- A small drone holds its height by an air-pressure sensor on its circuit board. Gusts from the rotors and stray light disturb the reading; slow pressure changes must still get through.
- Sensor: 2 × 2.5 mm, 0.95 mm high, soldered to the board.
- Above it, a flat-ended post 2.4 mm across hangs from the roof and ends 4.0 mm over the board.
- Other structure stays 4 mm away from the sensor's centre.
- The piece is fitted to the post first. The board then comes up against it and must come away cleanly for repair.
- Yearly need: 100,000.

Open-cell foam does both jobs: it slows a gust but lets the static pressure through. Dark foam also keeps light off the sensor.

I make the block 4.0 mm thick, the full distance from board to post. The sensor then sinks 0.95 mm into the middle. That squeezes the foam by about a quarter there and holds it in place without a hard load on the sensor. The post backs only the middle 2.4 mm, so nothing presses the edges down, and they may stand a little off the board. What shields the port is the foam pressed on the sensor's top, not a seal against the board.

At 4.6 mm square it overlaps the sensor by at least 1 mm on every side and keeps inside the free space. The corners are rounded R1. It is die-cut from sheet with tape on one face, which sticks to the post. The face toward the sensor stays bare, so no adhesive closes the sensor's port and the board lifts off freely.

CAD program (OpenSCAD, mm):

```openscad
// Barometer foam.

$fn = 96;

PAD_CORNER = 1;
FOAM_WIDE = 4.6;
FOAM_THICK = 4;

linear_extrude(FOAM_THICK)
    offset(r = PAD_CORNER)
        square(FOAM_WIDE - 2 * PAD_CORNER, center = true);
```
